This lower housing of a pluggable network cable's plug carries the other pieces and passes a 90 N cable pull to the host; 200,000 are needed a year. From the stop (y = 0, nose positive) and underside (z = 0), the plug's body is 13.55 × 8.55 mm, ends at y = 47.5, and is open below from y = 37.1, at least 11.9 wide; behind the stop it may be 14 wide, 10 long and 1.4 ±0.5 lower. It meets a cover at z = 4.8, whose top ends at y = 41.45; 1.6 mm rivets stand at x = ±5, y = −5.7, beside a cable clamp that pushes rearwards. An 11 mm wide card lies at z = 2.25, with 2 mm round notches at x = ±5.5, y = 33.5. A rising tooth, 2.6 long, tapers from 2.6 to 1.4 wide; its rear face must stay at y = 2.45 to 2.65. Its latch fills y = 1.8 to 6. A slider, 6.4 wide and 0.4 thick, is pulled back 3 to lift it: it leaves at the rear along z = 0, under the clamp's saddle and the cable boot's 6.6 mm neck, and steps up to z = 0.8 between y = −1.7 and −0.35. Its 1.8 mm spring lies at y = −9.2 to −2.9. A 0.18 mm contact band wraps y = 0.5 to 10.8 and hooks into the floor at x = ±1.8, y = 9.

The housing has to be stiff, conductive and cheap in quantity, so it is hot-chamber zinc, plated with copper and nickel, with a floor of 0.8 ahead of the stop, and 0.6 under the contact band.

- **Nose:** the shell closes over it from y = 41.6. The cover can hook under this hood, and the opening below lets the core out without a slide.
- **Tooth window:** it leaves 0.04 behind the tooth and 0.1 ahead, which keeps the face of an upright tooth in its band. Under 90 N the tooth's tip bears on about 1.35 × 0.8 mm: 83 MPa on average.
- **Rivet bosses:** they are 3.2 square at the floor and take the clamp's push. With 45 N each at a height of 4.8, they bend at under 50 MPa.
- **Card:** ledges carry its edges, and two tapered pegs enter the notches with 0.04 a side at its underside.
- **Contact band:** a seat 0.2 deep sinks it to about the level of the body's faces.

CAD program (FreeCAD, mm):

```python
"""Bottom shell."""

import FreeCAD as App
import Part
from FreeCAD import Vector
from math import hypot, radians, tan

BODY_W, BODY_H, NOSE = 13.55, 8.55, 47.5
REAR_W, REAR, STEP = 13.9, -10, 1.4
OPENING_Y, OPENING_W = 37.1, 12.1
HOOD_Y, SEAM, EDGE_R, REAR_R = 41.6, 0.15, 0.4, 0.8
NOSE_LEAD = 1
NOSE_DROP = 0.3
FIT = 0.05
AXIS = 4.8  # height of the cable, where the shells part
WALL, REAR_WALL, FRONT_WALL, RIB, ROOF, ROOM_Y = 0.8, 1, 1.2, 1, 7.7, -3
ROOM_W, REAR_FLOOR = BODY_W - 2 * WALL, 0
DRAFT, BOSS_DRAFT, CORE_DRAFT, OPENING_DRAFT = 1, 1.5, 2, 0.6
RIVET_D = 1.6
RIVET_X = 5
RIVET_Y = -5.7
RIVET_HOLE = 1.8
SINK_D = 2.8
BOSS = 3.2
COLLAR_T = 0.18
COLLAR_Y = 10.8
HOOK_X = 1.8
HOOK_Y = 9
HOOK_W = 2.4
HOOK_H = 1.15
HOOK_SLOT = 1.4
SEAT_Y, SEAT_DEPTH = COLLAR_Y + 0.1, 0.2  # the band lies under the body's faces
COLLAR_R = 4 * COLLAR_T
CORNER = COLLAR_R + COLLAR_T / 2  # radius of the band's bends, at the middle of its thickness
TOOTH_Y = 2.5
TOOTH_W = 2.6
TOOTH_L = 2.6
TOOTH_TIP = 1.4
LAND_W, LAND_Y, RIM_TOP = 4.8, 7.4, 1.4  # a land under the floor for the tongue of the host's cage, and a rim that guides the lifted tooth
PLAY = 0.1
TOOTH_PLAY = 0.15
BACK_PLAY = 0.04
LATCH_Y0 = 1.8
LATCH_Y1 = 6
SLIDER_W = 6.4
SLIDER_T = 0.4
JOG = 30
JOG_Y = -0.35
GUIDE_W = 2
GUIDE_X = 5.3
LOW = REAR_FLOOR + SLIDER_T / 2
HIGH = WALL + SLIDER_T / 2
JOG_L = (HIGH - LOW) / tan(radians(JOG))
GATE_W = SLIDER_W + 2 * PLAY
COIL_D = 1.8
COIL_Y = -9.2
COIL_L = 6.3
TROUGH_D = 2
WINDOW_Y0 = REAR + PLAY
CARD_Z = 2.25
CARD_T = 1
CARD_W = 11
NOTCH_Y = 33.5
NOTCH_D = 2
LEDGE_X, LEDGE_W, TRACK_GAP = 4.7, 1.5, 0.3  # the shells touch the card only outside its copper
CARD_TOP, CLAMP_Y = CARD_Z + CARD_T, 16


def both(shape, x):
    """The shape twice, moved by x to each side."""
    return Part.makeCompound([shape.translated(Vector(side, 0, 0)) for side in (-x, x)])


def polygon(points):
    """A closed wire through the points."""
    return Part.makePolygon(points + points[:1])


def outline(half, y0, y1, z, r):
    """A rectangle at height z, with corners of radius r."""
    if not r:
        return polygon([Vector(-half, y0, z), Vector(half, y0, z), Vector(half, y1, z), Vector(-half, y1, z)])
    centres = [(half - r, y1 - r), (r - half, y1 - r), (r - half, y0 + r), (half - r, y0 + r)]
    arcs = [
        Part.makeCircle(r, Vector(x, y, z), Vector(0, 0, 1), 90 * i, 90 * i + 90)
        for i, (x, y) in enumerate(centres)
    ]
    edges = []
    for arc, following in zip(arcs, arcs[1:] + arcs[:1]):
        edges += [arc, Part.makeLine(arc.Vertexes[-1].Point, following.Vertexes[0].Point)]
    return Part.Wire(edges)


def pad(width, y0, y1, z0, z1, draft=CORE_DRAFT, x=0, r=0):
    """A drafted block or pocket that narrows from z0 to z1; with x, one on each side."""
    inset = abs(z1 - z0) * tan(radians(draft))
    wide = outline(width / 2, y0, y1, z0, r)
    narrow = outline(width / 2 - inset, y0 + inset, y1 - inset, z1, max(r - inset, 0))
    block = Part.makeLoft([wide, narrow], True, True)
    return both(block, x) if x else block


def pins(d, x, y, z0, z1, draft=CORE_DRAFT):
    """Two drafted pegs or cored holes, d across at their narrow end z1."""
    height = z1 - z0
    return both(Part.makeCone(d / 2 + height * tan(radians(draft)), d / 2, height, Vector(0, y, z0)), x)


def prism(points, half):
    """A profile of (y, z) points, extruded by half to each side."""
    wire = polygon([Vector(-half, y, z) for y, z in points])
    return Part.Face(wire).extrude(Vector(2 * half, 0, 0))


def edges_at(shape, z):
    """The edges with their middle at height z, from the rear to the front."""
    edges = [e for e in shape.Edges if abs(e.CenterOfMass.z - z) < 1e-4]
    return sorted(edges, key=lambda e: e.CenterOfMass.y)


def barrel(width, y0, y1, z, r=EDGE_R):
    """A length of the body, from the parting to z, with its two long edges rounded."""
    block = pad(width, y0, y1, AXIS, z, DRAFT)
    return block.makeFillet(r, [e for e in edges_at(block, z) if abs(e.CenterOfMass.x) > 1])


def room(y0, y1, z, draft):
    """A hollow in the shell, from the parting to its floor z, with round inside corners."""
    block = pad(ROOM_W, y0, y1, AXIS, z, draft, r=0.7)
    return block.makeFillet(0.3, edges_at(block, z))


# rear block
shell = pad(REAR_W, REAR, AXIS * tan(radians(DRAFT)), AXIS, -STEP, DRAFT)
shell = shell.makeFillet(REAR_R, edges_at(shell, (AXIS - STEP) / 2)[:2])
shell = shell.makeChamfer(EDGE_R, edges_at(shell, -STEP)[-1:])
shell = shell.makeFillet(EDGE_R, edges_at(shell, -STEP)[:-1])

# collar seat, body, their rooms and the rivet bosses
shell = shell.fuse(barrel(BODY_W - 2 * SEAT_DEPTH, -0.9, SEAT_Y + 1, SEAT_DEPTH, COLLAR_R))
shell = shell.fuse(barrel(BODY_W, SEAT_Y, NOSE, 0))
shell = shell.cut(room(REAR + REAR_WALL, -REAR_WALL, REAR_FLOOR, CORE_DRAFT))
shell = shell.cut(room(ROOM_Y, OPENING_Y - FRONT_WALL, WALL, DRAFT))
shell = shell.fuse(
    pad(BOSS, RIVET_Y - BOSS / 2, RIVET_Y + BOSS / 2, REAR_FLOOR, AXIS, BOSS_DRAFT, x=RIVET_X - PLAY, r=0.6)
)
shell = shell.cut(pins(RIVET_HOLE, RIVET_X, RIVET_Y, -STEP, AXIS, DRAFT))

# hood over the nose, with its lead-in
shell = shell.fuse(barrel(BODY_W, HOOD_Y, NOSE, BODY_H))
for points in (
    [(NOSE - NOSE_LEAD, BODY_H), (NOSE, BODY_H - NOSE_DROP), (NOSE, BODY_H)],
    [(HOOD_Y, BODY_H), (HOOD_Y, BODY_H - SEAM), (HOOD_Y + SEAM, BODY_H)],
    [(NOSE - NOSE_LEAD, 0), (NOSE, 0), (NOSE, NOSE_LEAD)],
):
    shell = shell.cut(prism(points, BODY_W))

# the room under the hood for the host's connector
shell = shell.cut(pad(OPENING_W, OPENING_Y, NOSE + 2, 0, ROOF, OPENING_DRAFT))

# lead-in for the collar's hooks and the cage's tongue
lead_in = prism(
    [(OPENING_Y - HOOK_H - 0.2, 0), (OPENING_Y + 0.1, 0), (OPENING_Y + 0.1, HOOK_H + 0.2)],
    HOOK_X + 1,
)
shell = shell.cut(lead_in)
shell = shell.cut(pad(ROOM_W, OPENING_Y - 2, OPENING_Y + 1, AXIS, CARD_Z - TRACK_GAP, DRAFT))

# the notch in the rear wall, for the boot's neck, the saddle's sill and the slider
shell = shell.cut(pad(GATE_W + 0.2, REAR - 2, REAR + 2, AXIS, REAR_FLOOR, DRAFT))

# room for the slider's jog, and the trough and post of its spring
jog_y = JOG_Y + 2 * PLAY
jog = prism(
    [(jog_y, WALL), (jog_y - JOG_L, WALL), (jog_y - JOG_L, WALL + LOW - HIGH)],
    GATE_W / 2 + PLAY,
)
trough = Part.makeCylinder(TROUGH_D / 2, COIL_L + 2 * PLAY, Vector(0, COIL_Y, LOW), Vector(0, 1, 0))
shell = shell.cut(jog).cut(trough)
shell = shell.fuse(pad(COIL_D, WINDOW_Y0, COIL_Y, REAR_FLOOR, LOW + COIL_D / 2, DRAFT))

# ledges and pegs for the card
for y0, y1 in ((CLAMP_Y - RIB, CLAMP_Y + RIB), (NOTCH_Y - LEDGE_W, OPENING_Y - PLAY / 2)):
    shell = shell.fuse(pad(LEDGE_W, y0, y1, WALL, CARD_Z, x=LEDGE_X + LEDGE_W / 2))
shell = shell.fuse(pins(NOTCH_D - 3 * FIT, CARD_W / 2, NOTCH_Y, WALL, CARD_TOP))

# guides of the latch, and the window for its tooth, with land and rim
for y in (LATCH_Y0 - PLAY - RIB, LATCH_Y1 + PLAY):
    shell = shell.fuse(pad(GUIDE_W, y, y + RIB, WALL, AXIS, DRAFT, x=GUIDE_X))
shell = shell.fuse(pad(LAND_W, -PLAY, LAND_Y, SEAT_DEPTH, 0))

# the window is closer to the tooth at the ends than at the flanks
lean = (TOOTH_W - TOOTH_TIP) / 2 / TOOTH_L
flank = TOOTH_W / 2 + TOOTH_PLAY * hypot(1, lean)
back_x, tip_x = flank + lean * BACK_PLAY, flank - lean * (TOOTH_L + PLAY)
back_y, tip_y = TOOTH_Y - BACK_PLAY, TOOTH_Y + TOOTH_L + PLAY
inset = WALL * tan(radians(DRAFT))
rim_y = tip_y - inset
top_back_x = back_x - inset * (hypot(1, lean) + lean)
top_tip_x = tip_x - inset * (hypot(1, lean) - lean)
window = Part.makeLoft(
    [
        polygon([Vector(-back_x, back_y, 0), Vector(back_x, back_y, 0), Vector(tip_x, tip_y, 0), Vector(-tip_x, tip_y, 0)]),
        polygon([
            Vector(-top_back_x, back_y + inset, WALL),
            Vector(top_back_x, back_y + inset, WALL),
            Vector(top_tip_x, rim_y, WALL),
            Vector(-top_tip_x, rim_y, WALL),
        ]),
    ],
    True,
    True,
)
shell = shell.cut(window)
shell = shell.fuse(pad(TOOTH_W, rim_y, rim_y + RIB, WALL, RIM_TOP, DRAFT))

# slots that follow the collar's hooks, and countersinks for the rivets
slot_w = HOOK_W + 2 * PLAY
slot_y = HOOK_Y - slot_w / 2
corners = both(
    Part.makeCylinder(COLLAR_R - FIT, slot_w, Vector(0, slot_y, SEAT_DEPTH + COLLAR_R), Vector(0, 1, 0)),
    HOOK_X + CORNER,
)
slots = both(
    Part.makeBox(HOOK_SLOT, slot_w, 2 * WALL, Vector(-HOOK_SLOT / 2, slot_y, -WALL)),
    HOOK_X + CORNER - HOOK_SLOT / 2,
).cut(corners)
shell = shell.cut(slots)
shell = shell.cut(pins(RIVET_D, RIVET_X, RIVET_Y, -STEP, -STEP + (SINK_D - RIVET_D) / 2, 45))

result = shell.removeSplitter()
Part.show(result)
```
